Robot link between roll bearing and wrist, housing two motors. From the bearing face, x follows the roll axis; y, z lie across; mm.

- x=0: bearing pilot Ø64×4; eight M8 on Ø84, 40° apart, none at −y. There a cable port, 12×32, enters at y=−35.
- Seal sleeve, bore 99.5: x=8–28.
- Pipe Ø55 to x=34, then tube Ø55 to x=416.
- Wrist face x=446: M6 at (y,z) (−56,±60), (−26,±58); 6 mm pins (−41,±60).
- Motors and gears, inserted from the wrist: x=166–446, y=−112 to −37, z=±51.
- Cover joint y=−82, x=132–396: M4 at (x,z) (148,±38), (190,±58), (251,±59), (317,±59), (384,±59). The cover's end seals on the upright face at x=396.
- Hatch 94×63 at z=−66, centre (342,−26.5); M4 on 80×49.
- Must roll inside Ø300.
- Root: 1,000 N·m bending, 190 N·m twist.
- Coolant outside; 2,000 yearly.

The tube needs the middle and the motors need one side, so the section is lopsided: nearly round at the root, then swelling towards −y to 120 mm from the axis. That sweeps about 250 mm.

Strength is no issue. At the cover opening about 50 cm³ of section modulus remains: 1,000 N·m gives 20 MPa. Walls of 6 mm in A356 keep the link light.

At 2,000 a year a gravity die pays. One sand core forms the motor room, the centre way and the openings for cover, hatch and wrist. The blank is then milled from four sides.

The root is milled down to a land for the seal sleeve, with 0.06 mm of play for bonding. A 55.05 mm bore takes the pipe and the tube's end. At the nose the tube's seat is wider, 55.4 mm, so the tube slides in from there. Two reamed holes set the wrist's angle. The cover's joint, the upright face at its end and the hatch seat are flat faces, for gaskets. The hatch's M4 holes have 8 mm of thread, of which the screws use 6.7 mm. They are drilled 10.1 mm deep in a 12 mm rim, which leaves 1.9 mm closed, or 0.9 mm under the drill's point. With 10 mm of thread, like the cover's, they would be drilled 12.1 mm deep and break into the motor room, and coolant could creep in along the threads.

CAD program (CadQuery, mm):

```python
"""Forearm. x follows the roll axis; the bearing face, the brief's x = 0, lies at x = 204 here."""

import math
import cadquery as cq

DRAFT = math.tan(math.radians(1.5))
LEAD = 0.5  # lead-in chamfer of seats and shaft ends
BONDED = 0.03


def corners(spots, inset=0):
    """An anticlockwise polygon of (u, v, radius), its sides moved in by inset, as (start, middle, end) for each corner's arc."""
    arcs = []
    for k, (u, v, radius) in enumerate(spots):
        before, here, after = (complex(*spots[(k + step) % len(spots)][:2]) for step in (-1, 0, 1))
        come, go = (here - before) / abs(here - before), (after - here) / abs(after - here)
        turn = math.atan2((go / come).imag, (go / come).real)
        inward = 1j * (come + go) / abs(come + go)
        here += inward * inset / math.cos(turn / 2)
        radius = radius and max(radius - math.copysign(1, turn) * inset, 1)
        run = radius * abs(math.tan(turn / 2))
        arcs.append((here - come * run, here + inward * math.copysign(radius, turn) * (1 / math.cos(turn / 2) - 1), here + go * run))
    return arcs


def belt(discs):
    """The anticlockwise outline round discs (u, v, radius); a negative radius is a hollow."""
    discs = [(complex(u, v), radius) for u, v, radius in discs]
    normals = []
    for (a, ra), (b, rb) in zip(discs, discs[1:] + discs[:1]):
        lean = math.asin((ra - rb) / abs(b - a))
        normals.append(-1j * (b - a) / abs(b - a) * complex(math.cos(lean), math.sin(lean)))
    arcs = []
    for (centre, radius), come, go in zip(discs, normals[-1:] + normals, normals):
        turn = math.atan2((go / come).imag, (go / come).real)
        turn = turn % math.tau if radius > 0 else -(-turn % math.tau)
        arcs.append(tuple(centre + radius * come * complex(math.cos(turn * f), math.sin(turn * f)) for f in (0, 0.5, 1)))
    return arcs


def oblong(u0, v0, u1, v1, radius):
    return [(u0, v0, radius), (u1, v0, radius), (u1, v1, radius), (u0, v1, radius)]


def rim(plane, offset, outline):
    """The closed outline, drawn on a plane at that offset."""
    first = outline[0][0]
    path = cq.Workplane(plane).workplane(offset=offset).moveTo(first.real, first.imag)
    for k, (start, middle, end) in enumerate(outline):
        if k:
            path = path.lineTo(start.real, start.imag)
        if abs(end - start) > 1e-6:
            path = path.threePointArc((middle.real, middle.imag), (end.real, end.imag))
    return path.close()


def lofted(plane, sections, smooth=False):
    wires = [rim(plane, offset, outline).val() for offset, outline in sections]
    return cq.Workplane(obj=cq.Solid.makeLoft(wires, not smooth))


def turned(profile):
    """A round piece on the x axis, from (x, radius)."""
    return cq.Workplane("XY").polyline(profile).close().revolve(360, (0, 0, 0), (1, 0, 0))


J4_BEARING_AT = 180
J4_BEARING = (56, 150, 24)
BEARING_FACE = J4_BEARING_AT + J4_BEARING[2]
PORT_ANGLE, J4_PILOT, J4_PILOT_HEIGHT = 180, 64, 4  # the cable port takes the place of a ninth screw; the inner ring has a pilot on each side
WEAR_SLEEVE = (99.5, 100, 20)
FOREARM_ROOT, FOREARM_END, FOREARM_HALF, SEAM, FOREARM_WALL = 232, 650, 68, -82, 6
FOREARM_ROWS = [(232, -63, 63, 63, 27, 35, 27, 35, 30), (270, -64, 62, 64, 28, 35, 28, 34, 28), (300, -72, 61, 65, 29, 36, 30, 32, 24), (335, -90, 60, 66, 31, 37, 32, 29, 20),
                (370, -108, 58, 67, 33, 37, 34, 27, 16), (405, -118, 57, 68, 35, 37, 36, 25, 14), (440, -120, 55, 68, 36, 36, 37, 24, 12), (490, -120, 53, 68, 36, 36, 38, 23, 12),
                (545, -120, 51, 68, 36, 36, 39, 22, 12), (600, -120, 49, 68, 36, 36, 40, 21, 12), (656, -120, 47, 68, 36, 36, 40, 20, 12)]
NOSE_SLOPE = [(603, 50), (650, -15)]
COVER_ENDS = (336, 600)
COVER_WINDOW = [(358, -28, 8), (386, -50, 8), (420, -52, 20), (586, -52, 8), (586, 52, 8), (420, 52, 20), (386, 50, 8), (358, 28, 8)]
COVER_SPOTS = [(x, sign * z) for sign in (-1, 1) for x, z in ((352, 38), (394, 58), (455, 59), (521, 59), (588, 59))]
HATCH, HATCH_FACE = (499, -58, 593, 5), -FOREARM_HALF + 2
PASSAGE = 50  # the clear way for tool lines
CABLE_PORT = belt([(-34, 10.5, 5.5), (-35.5, 0, 6), (-34, -10.5, 5.5), (0, 0, -29.5)])  # curved round the pipe; the two motors' cables go through it, one plug at a time
PIPE = 55
PIPE_SEAT = 55.05
WRIST_SPOTS = [(y, sign * z) for sign in (-1, 1) for y, z in ((-56, 60), (-26, 58))]
WRIST_DOWELS = [(-41, sign * 60) for sign in (-1, 1)]
GEAR_CASE = [(-112, -29, 10), (-90, -51, 8), (-37, -51, 5), (-37, 51, 5), (-92, 51, 8), (-112, 35, 10)]


def forearm_corners(row):
    x, near, far, half, near_flat, near_slope, far_flat, far_slope, radius = row
    upper = [(far - far_flat * DRAFT, far_flat, radius), (far - far_slope, half, radius), (near + near_slope, half, radius), (near + near_flat * DRAFT, near_flat, radius)]
    return [(far, 0, 0), *upper, (near, 0, 0), *[(y, -z, r) for y, z, r in upper[::-1]]]


def forearm_skin(wall=0):
    return lofted("YZ", [(row[0], corners(forearm_corners(row), wall)) for row in FOREARM_ROWS], smooth=True)


def nose_wedge():
    """What the slanted nose and the drafted end take off the skin."""
    (x0, y0), (x1, y1) = NOSE_SLOPE
    plan = [(x1 + 5, -140, 0), (720, -140, 0), (720, 2 * y0 - y1, 0), (2 * x0 - x1, 2 * y0 - y1, 0), (x1 + 5, y1 - 5 * (y0 - y1) / (x1 - x0), 0)]
    return lofted("XY", [(z, corners(plan, -abs(z) * DRAFT)) for z in (-80, 0, 80)])


def forearm_outside():
    # seal land
    land = cq.Workplane("YZ", origin=(BEARING_FACE, 0, 0)).circle(WEAR_SLEEVE[0] / 2 - BONDED).extrude(FOREARM_ROOT + 4 - BEARING_FACE)
    return forearm_skin().cut(nose_wedge()).union(land)


def forearm_cores():
    hatch = oblong(*HATCH, 7)
    plan = [(254, -70, 8), (330, -70, 8), (COVER_ENDS[0] + 6, SEAM + 14, 8), (612, SEAM + 14, 4), (612, 20, 8), (576, 70, 4), (254, 70, 8)]
    return (
        forearm_skin(FOREARM_WALL)
        .intersect(rim("XY", -80, corners(plan)).extrude(160))
        .cut(rim("XY", HATCH_FACE - 4, corners(hatch, -3)).extrude(16))  # rim of the hatch
        .union(rim("XZ", 60, corners(COVER_WINDOW)).extrude(85))
        .union(rim("YZ", 580, corners(GEAR_CASE, -1)).extrude(FOREARM_END + 35 - 580))
        .union(rim("XY", -FOREARM_HALF - 20, corners(hatch, 14)).extrude(FOREARM_HALF - 20))
        .union(cq.Workplane("YZ", origin=(165, 0, 0)).circle(PASSAGE / 2).extrude(FOREARM_END + 35 - 165))
    )


forearm = forearm_outside().cut(forearm_cores())

# wrist face
forearm = forearm.cut(cq.Workplane("YZ", origin=(FOREARM_END, 0, 0)).rect(400, 400).extrude(8))

# cable port
forearm = forearm.cut(rim("YZ", BEARING_FACE, CABLE_PORT).extrude(256 - BEARING_FACE))

# cover face
forearm = forearm.cut(rim("XZ", -SEAM, corners(oblong(COVER_ENDS[0], -84, COVER_ENDS[1], 84, 9.5))).extrude(42))

# hatch seat
forearm = forearm.cut(rim("XY", HATCH_FACE - 4, corners(oblong(*HATCH, 7), -1)).extrude(4))

# liner seat
liner = (PIPE + 0.4) / 2
forearm = forearm.cut(turned([
    (FOREARM_END - 50, 0),
    (FOREARM_END - 50, liner),
    (FOREARM_END - LEAD, liner),
    (FOREARM_END, liner + LEAD),
    (FOREARM_END, 0),
]))

# bearing pilot and pipe seat
pilot_floor = BEARING_FACE + J4_PILOT_HEIGHT + 0.5
forearm = forearm.cut(turned([
    (BEARING_FACE, 0),
    (BEARING_FACE, J4_PILOT / 2 + LEAD),
    (BEARING_FACE + LEAD, J4_PILOT / 2),
    (pilot_floor, J4_PILOT / 2),
    (pilot_floor, PIPE_SEAT / 2 + LEAD),
    (pilot_floor + LEAD, PIPE_SEAT / 2),
    (pilot_floor + 47, PIPE_SEAT / 2),
    (pilot_floor + 47, 0),
]))

# wrist screws, M6, and wrist dowels
forearm = (
    forearm.copyWorkplane(cq.Workplane("YZ", origin=(FOREARM_END, 0, 0)))
    .pushPoints(WRIST_SPOTS)
    .cboreHole(5, 6, 14, 17)
    .pushPoints(WRIST_DOWELS)
    .hole(6, 9)
)

# J4 screws, M8
forearm = (
    forearm.copyWorkplane(cq.Workplane(cq.Plane((BEARING_FACE, 0, 0), (0, 1, 0), (-1, 0, 0))))
    .polarArray(84 / 2, PORT_ANGLE + 40, 280, 8)
    .cboreHole(6.8, 8, 20, 23.75)
)

# cover screws, M4
forearm = (
    forearm.copyWorkplane(cq.Workplane("XZ", origin=(0, SEAM, 0)))
    .pushPoints(COVER_SPOTS)
    .cboreHole(3.3, 4, 10, 12.1)
)

# hatch screws, M4
hatch_centre = ((HATCH[0] + HATCH[2]) / 2, (HATCH[1] + HATCH[3]) / 2, HATCH_FACE)
forearm = (
    forearm.copyWorkplane(cq.Workplane(cq.Plane(hatch_centre, (1, 0, 0), (0, 0, -1))))
    .rarray(HATCH[2] - HATCH[0] - 14, HATCH[3] - HATCH[1] - 14, 2, 2)
    .cboreHole(3.3, 4, 8, 10.1)  # they end within the 12 mm rim, so that coolant stays out
)

result = forearm
```
